- Job: closes the fixed strip of side wall beside the low-voltage bay of an outdoor steel substation kiosk.
- Datum: the outer wall face, and the level of the doors' lower edges.
- Sides: a corner post and a mullion, whose reveals are 340 mm apart and run straight back from the wall face.
- Behind: stop flanges on both, 20 mm wide, with their front 33 mm behind the wall face.
- Top: the underside of a box rail, 1930 mm above the datum level. The bottom edge lies at that level, in front of a base beam set 36 mm back.
- The outside must lie flush with post and mullion.
- Load: wind, 1 kPa. Rain, frost, IP23.
- Stock sheet is 1250 × 2500 mm. 400 a year.

The wall needs a flush, stiff panel that can be welded to two reveals. I fold a shallow pan from 2.28 mm S235 sheet: laser-cut blank, four bends, painted after welding.

The face is 339 × 1930 mm. At 340 mm, the full width of the opening, it would have no play between the reveals for the tolerances of folding and welding; at 339 mm the weld bridges 0.5 mm on each side. Its four flanges turn inward and reach 30 mm behind the face, so they lie along the reveals and give the weld a lap, yet stay 3 mm clear of the stop flanges. A flat plate would offer only its edge to the weld.

Wind is no problem: a strip across the width sees 0.001 × 339² / 8 / 0.866 = 17 MPa.

Each flange ends 4.6 mm short of the corner, so neighbouring bends do not run into each other. But that takes a 4.6 mm square out of the face at each corner too, and the upper two holes would let in rain: they are filled with weld and ground flush before painting. The lower two drain the pan. The flat blank is under 400 mm wide and under 2000 mm long, well inside a stock sheet.

The part in build123d (millimetres):

```python
"""LV wall pan. The origin is the middle of its outer face, 965 mm above the level of the doors' lower edges;
z points up, and the flanges point to +y, into the kiosk."""

from build123d import *

Z = Vector(0, 0, 1)
SKIN = 2.28
POST = 85
MULLION = 60
HEAD_Z = 2075
PAN_T = 30
PLAY = 0.5  # at each reveal, bridged by the weld
LV_WALL = 455
LV_OPENING = LV_WALL - MULLION / 2 - POST
DOOR_Z0 = 145


def side(x=0):
    """The sketch plane (y, z) at x."""
    return Plane.YZ.offset(x)


def level(z=0):
    """The sketch plane (x, y) at z."""
    return Plane.XY.offset(z)


def outline(plane, points):
    """A polygon; a third number rounds that corner."""
    with BuildSketch(plane) as shape:
        Polygon(*[p[:2] for p in points], align=None)
        for p in points:
            if len(p) > 2:
                fillet(shape.vertices().sort_by_distance((*p[:2], 0))[0], p[2])
    return shape.sketch


def folded(plane, points, t, r=None):
    """The section of a sheet that is bent along this middle line; a third number is that bend's own inside radius."""
    line = [Vector(*p[:2]) for p in points]
    ways = [(b - a).normalized() for a, b in zip(line, line[1:])]
    faces = {1: [], -1: []}
    for k, point in enumerate(line):
        before, after = ways[max(k - 1, 0)], ways[min(k, len(ways) - 1)]
        mitre = Z.cross(before + after) / (1 + before.dot(after))
        turn = before.cross(after).Z
        inside = points[k][2] if len(points[k]) > 2 else r or t
        for s, face in faces.items():
            corner = point + mitre * (s * t / 2)
            face.append((corner.X, corner.Y, inside + t * (s * turn < 0)) if abs(turn) > 1e-9 else (corner.X, corner.Y))
    return outline(plane, faces[-1] + faces[1][::-1])


def mirrored(points):
    """A line that is symmetric about the second axis, from its right half, given from the middle outward."""
    return [(-p[0], *p[1:]) for p in points[::-1]] + points


def trough(wide, deep, t):
    """The middle line of a folded channel whose face lies on the first axis."""
    return mirrored([((wide - t) / 2, t / 2), ((wide - t) / 2, deep)])


def swapped(points):
    return [(p[1], p[0], *p[2:]) for p in points]


wide = LV_OPENING - 2 * PLAY
high = HEAD_Z - DOOR_Z0
deep = PAN_T
t = SKIN

with BuildPart() as part:
    extrude(folded(level(), trough(wide, deep, t), t), high / 2 - 2 * t, both=True)
    extrude(folded(side(), swapped(trough(high, deep, t)), t), wide / 2 - 2 * t, both=True)
    with Locations(*[(s * (wide / 2 - t), t / 2, high / 2 - t) for s in (-1, 1)]):
        Box(2 * t, t, 2 * t)  # weld that closes the upper corners against rain; the lower ones drain the pan

result = part.part
```
